In our sweeper a brush throws litter up a chute into a bin. The chute moves with the brush head and the bin is fixed, so a gap opens above the stream. Design the hinged roof that closes it.

Datum is the hinge axis. A 10 mm steel rod lies there, free to turn in two side walls 622 mm apart inside. The bin's mouth is 10 mm behind the axis, from 7 mm above it to 163 mm below.

The chute's upper edge lies 201 mm forward and 45 mm down with the head raised, and 144 mm forward and 132 mm down at its lowest. In between it comes as near as 188 mm to the axis. It runs between side plates 608 mm apart. The deck is 33 mm above the axis.

The roof must follow without a drive. Stones and wet leaves hit it. 300 a year.

With no drive allowed, the roof simply lies on the chute's edge by its own weight and follows it through about 30°.

It is 1.5 mm S235, laser-cut, folded once and welded under the hinge rod. The sheet weighs about 1.6 kg, which presses on the chute with roughly 8 N. Steel also stands up to stones better than a thin plastic sheet.

The chute's edge slides between 188 and 206 mm from the axis. The visor's tip is 215 mm away, so the two always overlap.

A straight sheet would cut into the stream. This one rises 10° from the hinge for 70 mm and then falls for 150 mm. At the fold that gives about 26 mm more height, still under the deck.

The sheet is 604 mm wide, with 2 mm to each side plate. At the hinge two ears widen it to 620 mm and keep it centred between the walls.

The model, in CadQuery:

```python
"""Visor. About its rod. It lies on the chute's end by its weight, and leads the litter into the bin; its ears keep it between the wings."""

import math
import cadquery as cq

BEND = 1.25  # inside radius of a fold, in thicknesses


def polar(length, angle, start=(0, 0)):
    return start[0] + length * math.cos(math.radians(angle)), start[1] + length * math.sin(math.radians(angle))


def side_view(frame, point):
    """x and z, in the robot, of a point given by x and z in a frame."""
    spot = (frame * cq.Location((point[0], 0, point[1]))).toTuple()[0]
    return spot[0], spot[2]


RAIL = {"w": 30, "h": 60, "wall": 3, "r": 6}
RAIL_Y = 337
RAIL_INSIDE = RAIL_Y - RAIL["w"] / 2
HANGER_T = 8
HANGER_INSIDE = RAIL_INSIDE - HANGER_T
HEAD_PIVOT = (345, 185)
HEAD_LIFT = 16
HEAD = cq.Location((HEAD_PIVOT[0], 0, HEAD_PIVOT[1]), (0, -HEAD_LIFT, 0))
HEAD_HALF = 304
HOOD_T = 2
CHUTE_FROM = (106, -4)
CHUTE_SLOPE = 45
CHUTE_LENGTH = 182
HOOD_LINE = [(52.8, -98), (106, -66), CHUTE_FROM, polar(CHUTE_LENGTH, CHUTE_SLOPE, CHUTE_FROM)]
VISOR_AT = (736, 415)
VISOR_ROD = 10
VISOR_T = 1.5
VISOR_HALF = HEAD_HALF - 2
VISOR_RISE = 10
VISOR_LEGS = (70, 150)
WING_T = 3
WING_INSIDE = HANGER_INSIDE - WING_T


def shifted(points, by):
    return [(x + by[0], y + by[1]) for x, y in points]


root = polar((VISOR_ROD + VISOR_T) / 2, 270 - VISOR_RISE)
knee = polar(VISOR_LEGS[0], 180 - VISOR_RISE, root)
x, z = shifted([side_view(HEAD, polar(HOOD_T / 2, CHUTE_SLOPE + 90, HOOD_LINE[-1]))], (-VISOR_AT[0] - knee[0], -VISOR_AT[1] - knee[1]))[0]
slope = math.degrees(math.atan2(z, x) - math.asin(VISOR_T / 2 / math.hypot(x, z)))

# the sheet's two ends, and the sharp corners of its fold
rise = 180 - VISOR_RISE
start = polar(-5, rise, root)
end = polar(VISOR_LEGS[1], slope, knee)
miter = VISOR_T / 2 / math.cos(math.radians((slope - rise) / 2))
inner = polar(miter, (rise + slope) / 2 + 90, knee)
outer = polar(-miter, (rise + slope) / 2 + 90, knee)

visor = (
    cq.Workplane("XZ")
    .polyline([
        polar(VISOR_T / 2, rise + 90, start),
        inner,
        polar(VISOR_T / 2, slope + 90, end),
        polar(-VISOR_T / 2, slope + 90, end),
        outer,
        polar(-VISOR_T / 2, rise + 90, start),
    ])
    .close()
    .extrude(VISOR_HALF, both=True)
    .edges(cq.selectors.NearestToPointSelector((inner[0], 0, inner[1])))
    .fillet(BEND * VISOR_T)
    .edges(cq.selectors.NearestToPointSelector((outer[0], 0, outer[1])))
    .fillet((BEND + 1) * VISOR_T)
)
ears = (
    cq.Workplane("XY")
    .box(10, 2 * WING_INSIDE - 2, VISOR_T)
    .rotate((0, 0, 0), (0, 1, 0), VISOR_RISE)
    .translate((root[0], 0, root[1]))
)

result = visor.union(ears)
```
